A rover's side arm, the rocker, swings on a shaft at its middle. You design the hub where its two legs meet that shaft. Four are needed a year.

The shaft is 25 mm thick and stands 30 mm out from a collar; it may be cross-drilled. It must turn with the hub under 110 N m either way, and the hub must come off again for repair.

Seen from the side, with the shaft's axis as datum, the front leg runs forward and 27.8° down to a wheel 418 mm away. The rear leg runs rearward and 14.4° down to a pivot at 361 mm. Both are titanium tubes of 24 mm outside diameter. Either end may carry 590 N. Both loads act 100 mm further outboard than the middle of the shaft's free 30 mm, for the pivot carries two more wheels in line with the front one and passes on their sideways tilt.

The swing must end at ±15°. For that, two fixed 10 mm pins stand 38 mm from the axis, 35° either side of upright, and reach 16 mm past the collar. They take up to 218 N m.

Three loads meet here, so I mill one solid fitting from 7075 plate, 30 mm thick like the shaft's free length.

Each leg gets a neck 34 mm wide with a socket 32 mm deep. Its 24.1 mm bore leaves a glue film, and a 6 mm cross pin backs it up. At the socket's end the front neck sees 590 N × 343 mm = 202 N m, about 42 MPa. The wheel's 100 mm offset adds 59 N m: 28 N m bend the neck sideways with 7 MPa, and 52 N m twist it with about 12 MPa of shear. Together that is at most some 53 MPa, which 7075 bears easily. The rear neck has the same offset but a shorter lever, 321 mm, and comes to some 49 MPa.

An upright lug meets the stop pins. They stand 20° beyond the wanted swing, and 38 × sin 20° = 13 mm, less the pin's 5 mm radius, leaves 8 mm to each side: a lug 16 mm wide. Its flat flank meets the pin 38 × cos 20° = 35.7 mm up, so a stop force of 218 / 0.0357 = 6.1 kN bends its root with about 50 MPa.

An 8 mm hole runs up through hub, shaft and lug for a spring pin. It drives both ways and can be punched out. The crotches have 6.5 mm radii, which an ordinary end mill cuts.

The part in CadQuery (millimetres):

```python
"""Rocker hub, drawn lying on its side: x points rearward, y up and z along the shaft, whose axis meets the origin at half the hub's thickness."""

import math
import cadquery as cq

BOND = 0.1
DOWEL_GRIP = 0.02  # a dowel's hole takes the undersize reamer


def polar(radius, degrees):
    return radius * math.cos(math.radians(degrees)), radius * math.sin(math.radians(degrees))


MAIN_BEARING = (25, 42)
WHEEL_D = 350
AXLE_PITCH = 480
AXLE_Z = WHEEL_D / 2
ROCKER_AT = (-110, 370)
BOGIE_AT = (AXLE_PITCH / 2, 280)
FITTING_T, NECK_W, FITTING_FILLET, HUB_R = 30, 34, 6.5, 27
TUBE_D = 24
SOCKET_DEPTH = 32
HUB_NECK = 62
TUBE_PIN_D = 6
TUBE_PIN_AT = 17
LUG_W = 16
LUG_R = 44


def leg_angle(start, end):
    return math.degrees(math.atan2(end[1] - start[1], end[0] - start[0]))


ROCKER_ANGLES = [leg_angle(ROCKER_AT, (-AXLE_PITCH, AXLE_Z)), leg_angle(ROCKER_AT, BOGIE_AT)]
ROCKER_PIN_D = 8

neck = cq.Workplane("XY").box(HUB_NECK, NECK_W, FITTING_T, centered=(False, True, True))
lug = cq.Workplane("XY").box(LUG_W, LUG_R, FITTING_T, centered=(True, False, True))

fitting = cq.Workplane("XY").circle(HUB_R).extrude(FITTING_T / 2, both=True).union(lug)
for angle in ROCKER_ANGLES:
    fitting = fitting.union(neck.rotate((0, 0, 0), (0, 0, 1), angle))

# the crotches, where the necks and the lug leave the round hub
fitting = (
    fitting.edges("|Z")
    .filter(lambda e: math.hypot(e.Center().x, e.Center().y) < HUB_R + 1)
    .fillet(FITTING_FILLET)
)

bore = cq.Workplane("XY").circle(MAIN_BEARING[0] / 2).extrude(FITTING_T, both=True)
fitting = fitting.cut(bore)

# a tube's socket, with the drill's point at its bottom
socket_r = (TUBE_D + BOND) / 2
socket_end = HUB_NECK - SOCKET_DEPTH
socket = (
    cq.Workplane("XY")
    .polyline([(HUB_NECK, 0), (HUB_NECK, socket_r), (socket_end, socket_r), (socket_end - 0.6 * socket_r, 0)])
    .close()
    .revolve(360, (0, 0), (1, 0))
)
for angle in ROCKER_ANGLES:
    fitting = fitting.cut(socket.rotate((0, 0, 0), (0, 0, 1), angle))

socket_pins = (
    cq.Workplane("XY")
    .pushPoints([polar(socket_end + TUBE_PIN_AT, a) for a in ROCKER_ANGLES])
    .circle((TUBE_PIN_D - DOWEL_GRIP) / 2)
    .extrude(FITTING_T, both=True)
)
rocker_pin = cq.Workplane("XZ").circle(ROCKER_PIN_D / 2).extrude(LUG_R + 1, both=True)

result = fitting.cut(socket_pins).cut(rocker_pin)
```
